Left body half of a pneumatic clamp; 1,000 a year; weld spatter. Datum: piston-rod axis, joint plane, bottom face. Places x forward/z up; y outward (mm).

- Shaft 42/169: crank sweeps R59 to y 14.2; needle cup 42 × 16, seal 42 × 4; arm from y 38.
- Roller Ø36 at x 0, z 100–211, y 8.4–25.5; track 6 thick behind, to y 25.7, two 3 mm pins −21/131, −21/173.
- Stop plate 4 thick, x −19.5 to 16.5, y ≤7.9, underside z 226; release pin Ø7.8 above.
- Side bracket, y 41: M12 −43/31, 27/106; 12H7 −43/106, 27/31; key 12, z 68.5.
- Brackets x 62, x −69: y 25, M10 z 55, 105; 8H7 z 80.
- Cylinder below: M8 x ±56, dowel 6 x 40, y 27.
- Right half: M5 −29/207, 68/209, 56/18, 65/132, −38/161, −53.5/42; dowels 8 64/221, −53.5/93.
- Side plate: M5 −29/207, 68/209, −66.5/135.
- Rear: 5 mm key y 15.5, z 9; box M3 x −75.5, y 29, z 27.
- Moving inside: rod's lock block x −17 to 16, y ≤23.5, z 2–128; fork's sensor lug to x −31, y ≤8.2, z 17–138. Thrust washer 45.5 × 1.21 between crank and half.
- Static: roller 36 kN rearward, shaft 51 kN. Stop struck at every closing.

The roller's 36 kN pushes the rear of its groove away from the shaft bearing, so the side wall works in tension and bending. I estimate 360 MPa at the groove's root. That rules out common casting alloys and 6061, so the half is milled from 7075-T6, which yields near 460 at this thickness.

The head's side face lies at 33.7 mm, which leaves 7.9 mm of wall outside the 25.8 mm deep groove. The root behind the track has a 4.76 mm radius and the other groove roots 2.29, all from stock cutters. The roof over the stop is 6 mm thick, and its slot has round roots because the closing blow lands there.

A 52 mm boss leaves 5 mm of metal round the seal and ends at 37.6 mm, just short of the arm. The bearing cup lies deeper, in the head itself. Its thinnest wall is the 2.9 mm toward the roller groove, and the locked toggle pushes the shaft forward, away from it. A rib between cup and seal gives both something to be pressed against. The two 8 mm dowel holes in the joint face are reamed 0.03 under size, so the dowels stay in this half.

The model, in build123d:

```python
"""Left half. Heights here count from the cylinder's foot: the half's bottom face is at z = 187."""

import functools
import math
from collections import namedtuple
from build123d import *

PITCH = {3: 0.5, 4: 0.7, 5: 0.8, 8: 1.25, 10: 1.5, 12: 1.75}
TAP_DRILL = {3: 2.5, 4: 3.3, 5: 4.2, 8: 6.8, 10: 8.5, 12: 10.2}
DRILL_POINT = 140
INCH = 25.4  # slots and half bores have the sizes of stock cutters
Bore = namedtuple("Bore", "d depth pilot pilot_depth lead")  # finished size, the drilled hole under it, lead-in chamfer


def tapped(d, depth, lead=0.3):
    return Bore(d, depth, TAP_DRILL[d], depth + math.ceil(1.5 * PITCH[d] + 0.2), lead)


def reamed(d, depth, lead=0.5):
    return Bore(d, depth, d - 0.2, depth + 1, lead)


def tight(b):
    """A dowel's hole, reamed under size so that the dowel stays in it."""
    return b._replace(d=b.d - 0.03)


def point_length(d):
    return d / 2 / math.tan(math.radians(DRILL_POINT / 2))


PIVOT_X, PIVOT_Z = 42, 356
CRANK, LINK = 42, 40  # centre distances
OVER_CENTRE = 0.5  # the fork runs this far past dead centre
CLOSED_TILT = math.degrees(math.asin((PIVOT_X - LINK) / CRANK))  # the crank's lean at dead centre


def crank_pin_at(opening):
    a = math.radians(CLOSED_TILT + opening)
    return PIVOT_X - CRANK * math.sin(a), PIVOT_Z + CRANK * math.cos(a)


def fork_pin_at(opening):
    x, z = crank_pin_at(opening)
    return z - math.sqrt(max(LINK**2 - x**2, 0))


FORK_CLOSED_Z = fork_pin_at(0) + OVER_CENTRE
HUB_R = 22.5
LEAD = 0.5  # lead-in chamfer of bores and spigots
Needles = namedtuple("Needles", "bore outside wide needle length count")
SHAFT_BEARING = Needles(35, 42, 16, 2.5, 12.8, 46)  # F-3516
ROLLER_D = 36
ROLLER_FROM = 8.4
SHAFT_SEAT_D, SEAT_RIB_D, SEAT_RIB = SHAFT_BEARING.outside - 0.04, 39, 1.2  # cup and lip ring are pressed against the rib between them
THRUST_D = 45.5
THRUST_SEAT_D = THRUST_D + 2  # the chamber's floor is flat this far
FORK_R = 14.5
SpringPin = namedtuple("SpringPin", "d length wall taper")  # ISO 8752
SMALL_PIN = SpringPin(3, 16, 0.6, 0.6)
ROD_LENGTH = 158
BLOCK_HIGH = 15
LOCK_Y = 15.5
LOCK_HIGH = 7
BASE_HIGH = 24
HOUSING_Z = 187
BARREL_SEAT = 3
BARREL_Z = BASE_HIGH - BARREL_SEAT
TIE_X = 56
TIE_Y = 27
TIE_THREAD = tapped(8, 14)
CAP_DOWEL_X, CAP_DOWEL, CAP_DOWEL_FITS = 40, reamed(6, 9), (6.03, 6.2)
BUMPER_PROUD = 1
PISTON_HIGH = 24
BLOCK_OPEN_Z = BARREL_Z + BUMPER_PROUD + PISTON_HIGH + ROD_LENGTH - BLOCK_HIGH
LOCK_Z = BLOCK_OPEN_Z + LOCK_HIGH  # the lock screw's height with the clamp open: under the rear mounting face
TOP_Z, LEDGE_Z, RECESS_Z, GUARD_Z = 423, 307, 228, 214
HEAD_FRONT, HEAD_REAR, HEAD_R, CHIN_R, NECK_R = 76, -36, 18, 12, 15
WING_X, WING_Z, NECK_Z = -73.5, 328, 363.5
FOOT_X, FRONT_X, REAR_X = 66.5, 62, -69  # the foot, and the two mounting faces
GUARD_X, GUARD_TOP_X, GUARD_NOSE_Z = -84.5, -76, 219
RELIEF_AT, RELIEF_D = (64, 303.5), 10  # clears the corner of a bracket on the front face
NOTCH_Z, NOTCH_WIDE, NOTCH_DEEP = 199.5, INCH / 8, 1.5
PAD_Y, HEAD_Y, BOSS_Y, BOSS_D, EDGE = 41, 33.7, 37.6, 52, 1  # 75.2 over the bosses: a fork arm 76.1 wide inside clears them over the shaft's end play
SIDE_X, SIDE_Z = (-43, 27), (218, 293)
SIDE_THREADS = [(SIDE_X[0], SIDE_Z[0]), (SIDE_X[1], SIDE_Z[1])]
SIDE_DOWELS = [(SIDE_X[0], SIDE_Z[1]), (SIDE_X[1], SIDE_Z[0])]
SIDE_THREAD, SIDE_DOWEL = tapped(12, 14, 1.2), reamed(12, 15, 1.2)
KEY_Z, KEY_WIDE, KEY_DEEP = sum(SIDE_Z) / 2, 12, 5
MOUNT_Y, MOUNT_Z, MOUNT_PITCH = 25, 267, 50
MOUNT_THREAD, MOUNT_DOWEL = tapped(10, 13), reamed(8, 10)
CHAMBER_Y, GROOVE_Y, GROOVE_R = 15.5, 25.8, ROLLER_D / 2 + 0.15
GROOVE_ROOT_R, REAR_ROOT_R = 2.286, 3 / 16 * INCH
GROOVE_TOP, GROOVE_SLOPE = FORK_CLOSED_Z + 0.25, 25  # the centre of its round end, and the fall from there to the rear wall
TRACK_THICK = 6
TRACK_PINS_Z = (318, 360)
TRACK_X = -(ROLLER_D + TRACK_THICK) / 2
GROOVE_REAR, GROOVE_INNER_REAR = TRACK_X - TRACK_THICK / 2, TRACK_X + 1
STOP_Z, STOP_THICK, STOP_X, STOP_HALF, STOP_PLAY = FORK_CLOSED_Z + FORK_R, 4, (-19.5, 16.5), ROLLER_FROM - 0.5, 0.08
STOP_ROOT_R, CHAMBER_ROOT_R = INCH / 16, GROOVE_ROOT_R
STOP_SLOT_Y = STOP_HALF + STOP_ROOT_R
RELEASE_HOLE_D = 5 / 16 * INCH
KEYHOLE_D = 8
CHAMBER_X, CHAMBER_Z, CHAMBER_R = (-46, 47), (202, 418.7), 5
POCKET_Y, POCKET_R = 32, 8.5
POCKETS = [((-21, 15), (206, 246)), ((-45, 42), (229, 273))]  # x from, to; z from, to
HALF_DOWELS, HALF_DOWEL = [(64, 408), (-53.5, 280)], reamed(8, 11)
PLATE_SCREWS = [(-29, 394), (68, 396), (-66.5, 322)]
HEAD_SCREWS, WING_SCREW = PLATE_SCREWS[:2], PLATE_SCREWS[2]
FOOT_SCREW = (56, 205)
CHIN_SCREWS, GUARD_SCREW = [(65, 319), (-38, 348)], (-53.5, 229)
SCREW_HOLE_D, SCREW_HEAD_D, SCREW_HEAD_DEEP = 5.5, 9.5, 5.5
HALF_THREAD, PLATE_THREAD = tapped(5, 14), tapped(5, 12)
BOX_X = (GUARD_X - FOOT_X) / 2
LANE_TOP = 339
CARRIER_SCREW_Y = -11.5
BOX_SCREWS_Y = (CARRIER_SCREW_Y, 29)
BOX_THREAD = tapped(3, 9)
UP = (Align.CENTER, Align.CENTER, Align.MIN)


def rounded(corners):
    """A face through corners (x, y) or (x, y, radius)."""
    with BuildSketch() as sketch:
        Polygon(*[c[:2] for c in corners], align=None)
        for x, y, r in (c for c in corners if len(c) == 3):
            fillet(sketch.vertices().sort_by_distance((x, y, 0))[0], r)
    return sketch.face()


def slot(a, b, wide):
    with BuildSketch() as sketch:
        SlotCenterPoint(((a[0] + b[0]) / 2, (a[1] + b[1]) / 2), b, wide)
    return sketch.face()


def turned(profile):
    """A solid of revolution about z through (radius, z)."""
    with BuildPart() as body:
        with BuildSketch(Plane.XZ):
            Polygon(*profile, align=None)
        revolve(axis=Axis.Z)
    return body.part


@functools.cache
def hole(b):
    """What a tapped or reamed hole takes away: its mouth is at the origin and it runs down z."""
    r, p = b.d / 2, b.pilot / 2
    return turned([(0, 0), (r + b.lead, 0), (r, -b.lead), (r, -b.depth), (p, -b.depth), (p, -b.pilot_depth), (0, -b.pilot_depth - point_length(b.pilot))])


def face_at(at, toward):
    """A place whose z points out of a face."""
    return Plane(at, z_dir=toward).location


def head_corners(bottom):
    return [(HEAD_FRONT, bottom, CHIN_R), (HEAD_FRONT, TOP_Z, HEAD_R), (HEAD_REAR, TOP_Z, HEAD_R), (HEAD_REAR, NECK_Z, NECK_R), (WING_X, WING_Z), (WING_X, bottom)]


def housing_corners():
    return [(-FOOT_X, HOUSING_Z), (FOOT_X, HOUSING_Z), (FOOT_X, RECESS_Z), (FRONT_X, RECESS_Z), (FRONT_X, LEDGE_Z), *head_corners(LEDGE_Z),
            (REAR_X, LEDGE_Z), (REAR_X, RECESS_Z), (GUARD_TOP_X, RECESS_Z), (GUARD_X, GUARD_NOSE_Z), (GUARD_X, GUARD_Z), (-FOOT_X, GUARD_Z)]


def chamber_outline():
    """Room for the crank's swing and for the sensor lugs; its roof comes down over the stop."""
    (rear, front), (low, top), r = CHAMBER_X, CHAMBER_Z, CHAMBER_R
    hub = PIVOT_X + HUB_R + 2
    return rounded([(rear, low, r), (front, low, r), (front, PIVOT_Z - 28, r), (hub, PIVOT_Z - 12, 2 * r), (hub, PIVOT_Z + 6, 2 * r), (PIVOT_X + 12.5, top, 2 * r),
                    (PIVOT_X - 10, top, 2 * r), (PIVOT_X - 19, STOP_Z, 2 * r), (-2 * r, STOP_Z, r), (-2 * r, LANE_TOP), (rear, LANE_TOP, r)])


def groove_outline(rear=GROOVE_REAR):
    """The lane of roller, track and lock block; open to the cylinder."""
    slope, low = math.radians(GROOVE_SLOPE), HOUSING_Z - 8
    roof = lambda x: GROOVE_TOP + (GROOVE_R + x * math.sin(slope)) / math.cos(slope)
    return rounded([(rear, low), (GROOVE_R, low), (GROOVE_R, roof(GROOVE_R), GROOVE_R), (rear, roof(rear), CHAMBER_R)])


def hollow(outline, depth, root):
    """A pocket in the joint face, with a round root."""
    with BuildPart() as pocket:
        with BuildSketch(Plane.XZ):
            add(outline)
        extrude(amount=depth)
        fillet(pocket.edges().group_by(Axis.Y)[0].filter_by_position(Axis.Z, HOUSING_Z, TOP_Z), root)
    return pocket.part


def stop_slot_ends():
    """The slot's round ends close in on the stop's corners."""
    return [(x + way * 0.3, STOP_Z + STOP_THICK / 2) for x, way in zip(STOP_X, (1, -1))]


def stop_slot_outline():
    return slot(*stop_slot_ends(), STOP_THICK + STOP_PLAY)


def pocket_outlines():
    return [rounded([(x0, z0, POCKET_R), (x1, z0, POCKET_R), (x1, z1, POCKET_R), (x0, z1, POCKET_R)]) for (x0, x1), (z0, z1) in POCKETS]


@functools.cache
def housing_half():
    """What both halves share, built as the right one."""
    with BuildPart() as half:
        # Body, head and bearing boss
        with BuildSketch(Plane.XZ):
            add(rounded(housing_corners()))
            with Locations(RELIEF_AT):
                Circle(RELIEF_D / 2, mode=Mode.SUBTRACT)
            with Locations((FOOT_X, NOTCH_Z)):
                Rectangle(2 * NOTCH_DEEP, NOTCH_WIDE, mode=Mode.SUBTRACT)
        extrude(amount=PAD_Y)
        # Step down to the head, and the key slot, with chamfered edges
        with BuildSketch(Plane.YZ):
            Polygon((-HEAD_Y, TOP_Z), (-PAD_Y, TOP_Z), (-PAD_Y, LEDGE_Z - EDGE), (EDGE - PAD_Y, LEDGE_Z), (-HEAD_Y, LEDGE_Z), align=None)
            w = KEY_WIDE / 2
            with Locations((-PAD_Y, KEY_Z)):
                Polygon((0, -w - EDGE), (EDGE, -w), (KEY_DEEP, -w), (KEY_DEEP, w), (EDGE, w), (0, w + EDGE), align=None)
        extrude(amount=-GUARD_X, both=True, mode=Mode.SUBTRACT)
        with Locations(Plane.XZ * Pos(PIVOT_X, PIVOT_Z)):
            add(turned([(0, HEAD_Y), (BOSS_D / 2, HEAD_Y), (BOSS_D / 2, BOSS_Y - EDGE), (BOSS_D / 2 - EDGE, BOSS_Y), (0, BOSS_Y)]))
        # Chamber, seats of the thrust washer and the stop, lightening pockets, roller groove
        add(hollow(chamber_outline(), CHAMBER_Y, CHAMBER_ROOT_R), mode=Mode.SUBTRACT)
        with Locations(Plane.XZ * Pos(PIVOT_X, PIVOT_Z)):
            Cylinder(THRUST_SEAT_D / 2, CHAMBER_Y, align=UP, mode=Mode.SUBTRACT)
        add(hollow(stop_slot_outline(), STOP_SLOT_Y, STOP_ROOT_R), mode=Mode.SUBTRACT)
        with BuildSketch(Plane.XZ):
            add(pocket_outlines())
        extrude(amount=POCKET_Y, mode=Mode.SUBTRACT)
        for rear, root in ((GROOVE_REAR, REAR_ROOT_R), (GROOVE_INNER_REAR, GROOVE_ROOT_R)):
            add(hollow(groove_outline(rear), GROOVE_Y, root), mode=Mode.SUBTRACT)
        # Seats of the bearing cup and the lip ring, with the rib between them
        with Locations(Plane.XZ * Pos(PIVOT_X, PIVOT_Z)):
            seat, rib, cup_end = SHAFT_SEAT_D / 2, SEAT_RIB_D / 2, CHAMBER_Y + SHAFT_BEARING.wide
            add(turned([(0, CHAMBER_Y), (seat + 0.3, CHAMBER_Y), (seat, CHAMBER_Y + 0.3), (seat, cup_end), (rib, cup_end), (rib, cup_end + SEAT_RIB),
                        (seat, cup_end + SEAT_RIB), (seat, BOSS_Y - 0.3), (seat + 0.3, BOSS_Y), (0, BOSS_Y)]), mode=Mode.SUBTRACT)
        # Half bore for the release pin, and the thread of the plate's rear screw
        with Locations((0, 0, STOP_Z + STOP_THICK / 2)):
            Cylinder(RELEASE_HOLE_D / 2, TOP_Z - STOP_Z, align=UP, mode=Mode.SUBTRACT)
        with Locations(Plane.XZ * Pos(*WING_SCREW, HEAD_Y)):
            add(hole(PLATE_THREAD), mode=Mode.SUBTRACT)
        # Side, front and rear mounting holes
        for places, size in ((SIDE_THREADS, SIDE_THREAD), (SIDE_DOWELS, SIDE_DOWEL)):
            with Locations(*[Plane.XZ * Pos(x, z, PAD_Y) for x, z in places]):
                add(hole(size), mode=Mode.SUBTRACT)
        for x, out in ((FRONT_X, 1), (REAR_X, -1)):
            for rise, size in ((-MOUNT_PITCH / 2, MOUNT_THREAD), (0, MOUNT_DOWEL), (MOUNT_PITCH / 2, MOUNT_THREAD)):
                with Locations(face_at((x, -MOUNT_Y, MOUNT_Z + rise), (out, 0, 0))):
                    add(hole(size), mode=Mode.SUBTRACT)
        # Tie bolts, from below
        with Locations(*[face_at((x, -TIE_Y, HOUSING_Z), (0, 0, -1)) for x in (-TIE_X, TIE_X)]):
            add(hole(TIE_THREAD), mode=Mode.SUBTRACT)
    return half.part


def cap_dowel_hole(side):
    """Reamed in the left half (side 1), drilled in the right."""
    left, right = CAP_DOWEL_FITS
    return CAP_DOWEL._replace(d=left, pilot=CAP_DOWEL.d - 0.1) if side > 0 else CAP_DOWEL._replace(d=right, pilot=right)


with BuildPart() as half:
    add(mirror(housing_half(), Plane.XZ, mode=Mode.PRIVATE))
    with Locations(*[Plane.XZ * Pos(x, z) for x, z in (*HEAD_SCREWS, FOOT_SCREW, *CHIN_SCREWS)]):
        add(hole(HALF_THREAD), mode=Mode.SUBTRACT)
    with Locations(*[Plane.XZ * Pos(x, z) for x, z in HALF_DOWELS]):
        add(hole(tight(HALF_DOWEL)), mode=Mode.SUBTRACT)
    with Locations(*[face_at((x, HEAD_Y, z), (0, 1, 0)) for x, z in HEAD_SCREWS]):
        add(hole(PLATE_THREAD._replace(pilot_depth=HEAD_Y - HALF_THREAD.depth)), mode=Mode.SUBTRACT)
    with Locations(face_at((GUARD_SCREW[0], PAD_Y, GUARD_SCREW[1]), (0, 1, 0))):
        CounterBoreHole(SCREW_HOLE_D / 2, SCREW_HEAD_D / 2, SCREW_HEAD_DEEP, PAD_Y)
    with Locations(*[face_at((TRACK_X, HEAD_Y, z), (0, 1, 0)) for z in TRACK_PINS_Z]):
        Hole(SMALL_PIN.d / 2, HEAD_Y)
    # From below: the cap's dowel and the connector box's screw
    for at, size in (((CAP_DOWEL_X, TIE_Y, HOUSING_Z), cap_dowel_hole(1)), ((BOX_X, BOX_SCREWS_Y[1], GUARD_Z), BOX_THREAD)):
        with Locations(face_at(at, (0, 0, -1))):
            add(hole(size), mode=Mode.SUBTRACT)
    # The setting key's way to the lock screw
    with Locations(face_at((-FOOT_X, LOCK_Y, LOCK_Z), (-1, 0, 0))):
        CounterSinkHole(KEYHOLE_D / 2, KEYHOLE_D / 2 + LEAD, FOOT_X + TRACK_X, 90)

result = half.part
```
